The downstream half of a disposable syringe filter carries a 27.0 mm membrane flat on the datum plane, seals its edge, leaves 4 cm² working, and leads filtrate to a male Luer slip cone (tip 3.925 to 3.990 mm, 6% taper, at least 7.5 mm long) that also enters a 6 mm vial mouth; its passages may hold 150 µL. Above sits a polypropylene inlet half with a 26.3 mm nose on the membrane's edge, a 28.0 mm spigot from 1.1 to 2.6 mm above the plane, led by pilot ribs 27.34 mm across, and a 32 mm flange seated at 2.6 mm; a polypropylene ring, moulded on later, hooks under the back edge, from 31.9 mm across at 0.4 mm below the plane to 28.6 mm at 1.9 mm. It sees 6 bar, once 18 bar, at 50 °C in water or ethanol; 2,000,000 a year.

Polypropylene stands up to ethanol and welds to both neighbours, so I injection-mould this half in a medical grade. The seat is 27.4 mm across: the pilot ribs get 0.05 mm of play a side, and the spigot is 0.3 mm a side too big, which is the melt for a shear weld. The floor outside the grooves is flat, so that the membrane's edge can be heat-sealed to it.

Ten grooves, 0.6 mm wide and 0.3 mm deep, and eight channels drain a 24 mm field of 4.5 cm². A bridge keeps the membrane out of the port. Grooves, channels and bore hold about 117 µL.

The plate is 2.4 mm thick at the edge: held there, it collapses near 12.5 × (19 × 2.4²/4) / 13.7² = 1.8 MPa, or 18 bar, which only just meets the single 18 bar load. It thickens to 3.5 mm at the port, which adds some reserve. A 5.6 mm boss clears the vial mouth and centres the part in the ring's mould. The tool pulls straight, with the whole 8.0 mm cone in one half, so no parting line crosses the seal.

The model, in FreeCAD:

```python
"""Outlet half."""

import FreeCAD as App
import Part
from FreeCAD import Vector
from math import radians, sin, tan

DRAFT_ANGLE = 1
DRAFT = tan(radians(DRAFT_ANGLE))
BLEND = 0.3
TAPER = 0.06  # Luer, on the diameter
TIP_D, CONE_L, TIP_EDGE = 3.96, 8.0, 0.2
BOSS_D, BOSS_H = 5.6, 2.0  # it centres the housing in the ring's mould
BORE_D, BORE_TIP_D = 1.8, 2.1
BRIDGE_L, BRIDGE_W, BRIDGE_H = 2.5, 0.6, 1.0
SEAT_D = 27.4
SEAT_BLEND = 0.2
WELD_DEPTH = 1.2
SHOULDER_Z, RIM_LEAD = 1.1, 0.3
RIM_H = SHOULDER_Z + WELD_DEPTH + RIM_LEAD
HOUSING_D, TOP, BOTTOM = 32.0, 3.8, -2.4
BACK_D, BACK_STEP, HEEL_Z = 28.6, 0.5, -0.4  # the outlet's back is full thickness to beyond the seat, then slopes to its edge
CROWN_D, CROWN_H = 26.0, 1.1  # it thickens toward the port
GROOVES, GROOVE_PITCH, GROOVE_OUTER_R, GROOVE_W = 10, 1.0, 11.7, 0.6
GROOVE_DEPTH, GROOVE_DRAFT = 0.3, 15
CHANNELS = 8
OUTLET_CHANNEL_W, OUTLET_SUMP_D = 0.6, 2.2  # narrow, since the membrane spans them
BOSS_Z = BOTTOM - CROWN_H
TIP_Z = BOSS_Z - BOSS_H - CONE_L

ORIGIN, AXIS = Vector(0, 0, 0), Vector(0, 0, 1)


def edge(z):
    """(r, z) on the housing's drafted edge, which runs over both halves."""
    return HOUSING_D / 2 - (TOP - z) * DRAFT, z


def seat(z, over=0):
    """(r, z) on the drafted wall that centres the membrane and the inlet half."""
    return SEAT_D / 2 + over + z * DRAFT, z


def heel():
    """Corners (r, z) of the outlet's sloping back edge, which the ring's back lip covers."""
    return [edge(HEEL_Z), (BACK_D / 2, BOTTOM + BACK_STEP), (BACK_D / 2 - BACK_STEP * DRAFT, BOTTOM)]


def profile_face(places, chamfers, fillets):
    """Face through the places (r, z), with the chamfers and fillets given by place."""
    points = [Vector(r, 0, z) for r, z in places]
    corners = []
    for i, place in enumerate(places):
        point = points[i]
        before = (points[i - 1] - point).normalize()
        after = (points[(i + 1) % len(points)] - point).normalize()
        if place in chamfers:
            length = chamfers[place]
            corners.append([point + before * length, point + after * length])
        elif place in fillets:
            radius = fillets[place]
            half_angle = before.getAngle(after) / 2
            length = radius / tan(half_angle)
            middle = point + (before + after).normalize() * (radius / sin(half_angle) - radius)
            corners.append([point + before * length, middle, point + after * length])
        else:
            corners.append([point])
    edges = []
    for i, corner in enumerate(corners):
        edges.append(Part.LineSegment(corners[i - 1][-1], corner[0]).toShape())
        if len(corner) == 2:
            edges.append(Part.LineSegment(*corner).toShape())
        elif len(corner) == 3:
            edges.append(Part.Arc(*corner).toShape())
    return Part.Face(Part.Wire(edges))


def groove_section(width):
    top = width / 2
    floor = top - GROOVE_DEPTH * tan(radians(GROOVE_DRAFT))
    return Part.Face(Part.makePolygon([
        Vector(-top, 0, 0), Vector(top, 0, 0),
        Vector(floor, 0, -GROOVE_DEPTH), Vector(-floor, 0, -GROOVE_DEPTH), Vector(-top, 0, 0)]))


def flow_field(channel_w, sump_d):
    """Circular grooves, radial channels and the sump where they meet, from z = 0 down."""
    sump = Part.makeCone(sump_d / 2 - GROOVE_DEPTH * tan(radians(GROOVE_DRAFT)), sump_d / 2,
                         GROOVE_DEPTH, Vector(0, 0, -GROOVE_DEPTH))
    grooves = [groove_section(GROOVE_W).translated(Vector(GROOVE_OUTER_R - i * GROOVE_PITCH, 0, 0))
               .revolve(ORIGIN, AXIS, 360) for i in range(GROOVES)]
    channel = groove_section(channel_w).translated(Vector(0, -GROOVE_OUTER_R, 0))
    channel = channel.extrude(Vector(0, 2 * GROOVE_OUTER_R, 0))
    channels = [channel.rotated(ORIGIN, AXIS, i * 360 / CHANNELS) for i in range(CHANNELS // 2)]
    return sump.multiFuse(grooves + channels).removeSplitter()


def rectangle(length, width, z):
    x, y = length / 2, width / 2
    return Part.makePolygon([Vector(-x, -y, z), Vector(x, -y, z), Vector(x, y, z), Vector(-x, y, z),
                             Vector(-x, -y, z)])


cone_root = ((TIP_D + CONE_L * TAPER) / 2, TIP_Z + CONE_L)
profile = profile_face(
    [(0, 0), seat(0), seat(RIM_H), edge(RIM_H), *heel(),  # flat sealing land, and rim
     (CROWN_D / 2, BOTTOM), (BOSS_D / 2, BOSS_Z), (BOSS_D / 2 - BOSS_H * DRAFT, BOSS_Z - BOSS_H),
     cone_root, (TIP_D / 2, TIP_Z), (0, TIP_Z)],  # male Luer cone
    chamfers={seat(RIM_H): RIM_LEAD, (TIP_D / 2, TIP_Z): TIP_EDGE},
    fillets={seat(0): SEAT_BLEND, (BOSS_D / 2, BOSS_Z): BLEND, cone_root: BLEND,
             heel()[0]: BLEND, heel()[1]: BLEND})
half = profile.revolve(ORIGIN, AXIS, 360)
half = half.cut(flow_field(OUTLET_CHANNEL_W, OUTLET_SUMP_D))
half = half.cut(Part.makeCone(BORE_TIP_D / 2, BORE_D / 2, -TIP_Z, Vector(0, 0, TIP_Z)))

# the bridge carries the membrane over the port
inset = BRIDGE_H * tan(radians(2 * DRAFT_ANGLE))
bridge = Part.makeLoft([rectangle(BRIDGE_L, BRIDGE_W, -BRIDGE_H),
                        rectangle(BRIDGE_L - 2 * inset, BRIDGE_W - 2 * inset, 0)], True, True)
half = half.fuse(bridge.rotated(ORIGIN, AXIS, 180 / CHANNELS)).removeSplitter()

result = half
Part.show(result)
```
